- Holds a rain flap's hinge on the end of an upright exhaust pipe. It must allow the flap to be aligned at assembly and replaced later.
- Datum: the pipe's axis and its upper end face. Pipe: 50 mm outside diameter.
- The flap's lid lies on the end face, so nothing may stand above it.
- A 2 mm hinge plate is welded along one side, upright, from 1 to 26.5 mm below the end face.
- Room: 80 mm from the axis; the pipe is clear for 100 mm below its end.
- Bolts elsewhere in the product are M6 with 18 mm washers.
- Someone may push the open flap with 50 N.
- Rain and exhaust heat; bright without paint.
- 3,000 a year.

Alignment and replacement rule out a weld to the pipe, so this is a slit band drawn shut by one M6 bolt. It is 1.5 mm stainless 430, laser cut, bent, rolled, tumbled and polished.

The 26 mm width supports the hinge plate's whole weld and spreads the grip. The bore is 50 mm, and the two ears stand 3 mm apart. Closing that gap would shorten the band's circumference by 3 mm, or its diameter by almost 1 mm, so there is travel left to grip a pipe at nominal size.

The 6.6 mm bolt holes lie 37 mm from the axis, which leaves room for the washers beside the bends. Those have a 2 mm inside radius. One ear ends in a 7 mm lip that covers the gap and passes the other ear with 1 mm of play.

CAD program (CadQuery, mm):

```python
"""Clamp band. A slit band with two ears; the upper one ends in a lip that covers the gap.

The origin lies on the pipe's axis at the middle of the band's width, 13.5 mm below the pipe's end face.
X points up the pipe; "upper" and "lower" are meant along Z, which runs across it.
"""

from math import asin, cos, hypot, sin, sqrt
import cadquery as cq

T = 1.5  # the usual sheet and tube wall
PIPE_R = 25
BAND_W = 26
BEND_R, BAND_FLAT = 2, 2
CLAMP_BOLT_Y, CLAMP_EAR, CLAMP_GAP, LIP_H, LIP_PLAY = 37, 45.5, 3, 7, 1
EAR_REACH, EAR_RISE = hypot(PIPE_R + T + BEND_R, BAND_FLAT), CLAMP_GAP / 2 + T + BEND_R  # to the centre of an ear's bend
EAR_ROOT = sqrt(EAR_REACH**2 - EAR_RISE**2)
EAR_BEND = asin(1) - asin(BAND_FLAT / EAR_REACH) - asin(EAR_RISE / EAR_REACH)  # in radians
BOLT_HOLE = 6.6


def flat_ends(r):
    """The ends of the upper flat on the band's face of radius r: at the ring, at the ear's bend."""
    y, z = -r * sin(EAR_BEND), r * cos(EAR_BEND)
    return (y, z), (y - BAND_FLAT * cos(EAR_BEND), z - BAND_FLAT * sin(EAR_BEND))


low, high = CLAMP_GAP / 2, CLAMP_GAP / 2 + T  # the faces of the upper ear
lip = -CLAMP_EAR - LIP_PLAY  # the inner face of the lip
bend_y, bend_z = lip + BEND_R, low - BEND_R  # the centre of the lip's bend
(ring_y, ring_z), (ear_y, ear_z) = flat_ends(PIPE_R + T)
(bore_y, bore_z), (root_y, root_z) = flat_ends(PIPE_R)

band = (
    cq.Workplane("YZ")
    # outer face, from the lip round to the lower ear
    .moveTo(lip - T, high - LIP_H)
    .lineTo(lip - T, bend_z)
    .tangentArcPoint((bend_y, high), relative=False)
    .lineTo(-EAR_ROOT, high)
    .tangentArcPoint((ear_y, ear_z), relative=False)
    .lineTo(ring_y, ring_z)
    .threePointArc((PIPE_R + T, 0), (ring_y, -ring_z))
    .lineTo(ear_y, -ear_z)
    .tangentArcPoint((-EAR_ROOT, -high), relative=False)
    .lineTo(-CLAMP_EAR, -high)
    # inner face, back to the lip
    .lineTo(-CLAMP_EAR, -low)
    .lineTo(-EAR_ROOT, -low)
    .tangentArcPoint((root_y, -root_z), relative=False)
    .lineTo(bore_y, -bore_z)
    .threePointArc((PIPE_R, 0), (bore_y, bore_z))
    .lineTo(root_y, root_z)
    .tangentArcPoint((-EAR_ROOT, low), relative=False)
    .lineTo(bend_y, low)
    .tangentArcPoint((lip, bend_z), relative=False)
    .lineTo(lip, high - LIP_H)
    .close()
    .extrude(BAND_W / 2, both=True)
)
bolt_hole = (
    cq.Workplane("XY", origin=(0, -CLAMP_BOLT_Y, 0))
    .circle(BOLT_HOLE / 2)
    .extrude(2 * high, both=True)
)

result = band.cut(bolt_hole)
```
